**Job:** keep one coil of a 200 V motor away from its steel tooth and carry the coil's two solder pins. Twelve go in each motor, 1,200,000 a year.

**Interfaces** (radii from the motor's axis, heights from the ends of the core)
- Tooth: 4.2 mm wide, 35 mm long, free from radius 15.8 to 25.2 mm; teeth stand 30° apart
- Coil: 68 turns of wire, 0.519 mm over its enamel, wound under tension
- Pins: 0.7 × 5 mm, at radius 25.4 mm, 1.8 mm either side of the tooth's middle, at the rear
- A wiring board rests 4.8 mm behind the core
- Phase tape: 0.06 mm thick, one on each side of the coil. It is stuck to the outer cheek, folded over the coil, and reaches in to radius 16.1 mm, between the inner cheeks of neighbouring teeth
- In front, the frame's bore has a radius of 27.6 mm. Two ribs 2.2 mm apart, reaching in to 26.3 mm, must key one tooth; any of the twelve may be that one.

**Conditions**
- Coil at about 120 °C; soldering at the pins
- 1,500 V test to the core
- Every millimetre of wall costs copper

PPS-GF40 stands the coil's heat and the soldering. The spool is moulded round the finished stack and both pins, so it has no seam for the voltage to creep through.

The drum is 0.8 mm thick along the slot and over the tooth's ends. Its corners have a 0.8 mm radius, so the wire isn't bent sharply. Between the cheeks lie 7.8 mm, which takes 15 turns side by side.

Beyond the core's ends both cheeks are 1.1 mm thick in the middle and thin slightly toward the slots, for release. The inner one stands 2.7 mm beyond the core. The outer one stands 4.8 mm, and the wiring board rests on it.

Outer cheeks of neighbouring teeth are 0.12 mm apart, and the inner ones leave the phase tape 0.07 mm a side. A glass-filled moulding of this size varies by about ±0.05 mm. With only 0.02 mm in both places, plastic could meet before steel and keep the ring of teeth from closing. Now two neighbours that are each 0.05 mm too wide on the sides that face still leave 0.02 mm between the outer cheeks, and 0.02 mm a side at the tape.

At the rear a 3 mm high block holds the pins, with 1 mm of plastic between them and the steel. At the front a 2 mm lug reaches to radius 27.2 mm. It fits between the ribs with 0.1 mm a side and passes the bore everywhere else.

The model, in CadQuery:

```python
"""Tooth insulator. A spool without a seam, moulded round a stack and two terminal pins. z = 0 is the middle of the core."""

import math
import cadquery as cq

TEETH = 12
SHEET, SHEETS = 0.35, 100
STACK = round(SHEET * SHEETS, 2)
CORE_D = 56
BORE_D = 30.4
CORE_TIGHT = 0.08  # the frame is shrunk on at 160 C; at 95 C 0.03 of this is left
TOOTH_W, SHOE_W, SHOE_EDGE, SLOT_IN, SLOT_OUT, SLOT_R = 4.2, 5.8, 15.5, 15.8, 25.2, 0.2
LINING, DRUM_H, DRUM_R = 0.8, 0.8, 0.8  # tooth insulator: its wall in the slot, and over the tooth's ends
CHEEK_T, CHEEK_H, CHEEK_DRAFT = 1.1, (2.7, 4.8), 0.5  # inner and outer cheek where they stand beyond the stack
ROOT_R = 0.25  # where the cheeks meet the drum; the first turn lies in it
COIL_IN, COIL_OUT = SLOT_IN + LINING, SLOT_OUT - LINING
FILM_T = 0.06  # phase tape
FILM_PLAY = 0.01
COIL_CLEAR = FILM_T + 2 * FILM_PLAY  # from the middle of the slot
CHEEK_PLAY = 0.05  # taken off each side of both cheeks, as the moulding varies by this
CLOCK_W = 2
CLOCK_REACH = 27.2
CLOCK_H = (1.5, 3.5)
BLOCK_W, BLOCK_OUT, BLOCK_H = 6, 26.2, 3  # it carries a coil's two terminal pins
TERMINAL_PIN, PIN_X, PIN_Y, PIN_FOOT = (0.7, 5), 25.4, 1.8, 1  # PIN_FOOT: the plastic between pin and core


def polar(r, angle):
    return r * math.cos(math.radians(angle)), r * math.sin(math.radians(angle))


def lean(height, angle):
    """How far a wall leans over that height."""
    return height * math.tan(math.radians(angle))


HALF_SLOT = 180 / TEETH
DRUM_SIZE = (TOOTH_W + 2 * LINING, STACK + 2 * DRUM_H)


def segment():
    """One tooth of the stack, with its share of the yoke."""
    half, outside, bore = HALF_SLOT, (CORE_D + CORE_TIGHT) / 2, BORE_D / 2
    shoe = (math.sqrt(bore ** 2 - (SHOE_W / 2) ** 2), SHOE_W / 2)
    side = [shoe, (SHOE_EDGE, SHOE_W / 2), (SLOT_IN, TOOTH_W / 2), (SLOT_OUT, TOOTH_W / 2), (SLOT_OUT, lean(SLOT_OUT, half)), polar(outside, half)]
    slot_corners = cq.selectors.BoxSelector((SLOT_OUT - 0.01, -TOOTH_W, -1), (SLOT_OUT + 0.01, TOOTH_W, 1))
    return (
        cq.Workplane("XY", origin=(0, 0, -STACK / 2))
        .polyline(side)
        .threePointArc((outside, 0), polar(outside, -half))
        .polyline([(x, -y) for x, y in reversed(side)])
        .threePointArc((bore, 0), shoe)
        .close()
        .extrude(STACK)
        .edges("|Z")
        .edges(slot_corners)
        .fillet(SLOT_R)
    )


def slot_edge(x, clear):
    """The point at x that lies so far from the middle of the slot."""
    return x, lean(x, HALF_SLOT) - clear / math.cos(math.radians(HALF_SLOT))


def cheek(inner, outer, clear, height, draft=0.0):
    """A cheek between two faces. It reaches to the middle of both slots, and thins toward them by its draft."""
    thin = lean(lean(outer, HALF_SLOT), draft)
    side = [(inner, 0), slot_edge(inner + thin, clear), slot_edge(outer - thin, clear), (outer, 0)]
    return (
        cq.Workplane("XY", origin=(0, 0, -STACK / 2 - height))
        .polyline([(x, -y) for x, y in side] + side[2:0:-1])
        .close()
        .extrude(STACK + 2 * height)
    )


def drum_rim(x):
    """Selects the edges that run round the drum at the cheek there."""
    y, z = DRUM_SIZE[0] / 2 + 0.1, DRUM_SIZE[1] / 2 + 0.1
    return cq.selectors.BoxSelector((x - 0.1, -y, -z), (x + 0.1, y, z), boundingbox=True)


def cheek_lugs():
    """On the outer cheek: the terminal block at the rear, the key at the front."""
    block = cq.Workplane("XY", origin=(SLOT_OUT, 0, STACK / 2)).box(
        BLOCK_OUT - SLOT_OUT, BLOCK_W, BLOCK_H, centered=(False, True, False)
    )
    key = cq.Workplane("XY", origin=(SLOT_OUT, 0, -STACK / 2 - CLOCK_H[1])).box(
        CLOCK_REACH - SLOT_OUT, CLOCK_W, CLOCK_H[1] - CLOCK_H[0], centered=(False, True, False)
    )
    return block, key


drum = (
    cq.Workplane("YZ", origin=(SLOT_IN, 0, 0))
    .rect(*DRUM_SIZE)
    .extrude(SLOT_OUT - SLOT_IN)
    .edges("|X")
    .fillet(DRUM_R)
)
insulator = (
    drum
    .union(cheek(COIL_IN - CHEEK_T, COIL_IN, COIL_CLEAR + CHEEK_PLAY, CHEEK_H[0], CHEEK_DRAFT))
    .union(cheek(COIL_OUT, COIL_OUT + CHEEK_T, FILM_PLAY + CHEEK_PLAY, CHEEK_H[1], CHEEK_DRAFT))
    .edges(drum_rim(COIL_IN) + drum_rim(COIL_OUT))
    .fillet(ROOT_R)
)
for lug in cheek_lugs():
    insulator = insulator.union(lug)

block_top = cq.Workplane("XY", origin=(PIN_X, 0, STACK / 2 + BLOCK_H))
# room for the coil's ends, which are wrapped round the pins
insulator = insulator.cut(block_top.box(BLOCK_W, BLOCK_W, BLOCK_H, centered=(True, True, False)))
insulator = insulator.cut(segment())
insulator = (
    insulator.copyWorkplane(block_top)
    .pushPoints([(0, -PIN_Y), (0, PIN_Y)])
    .hole(TERMINAL_PIN[0], BLOCK_H - PIN_FOOT)
)

result = insulator
```
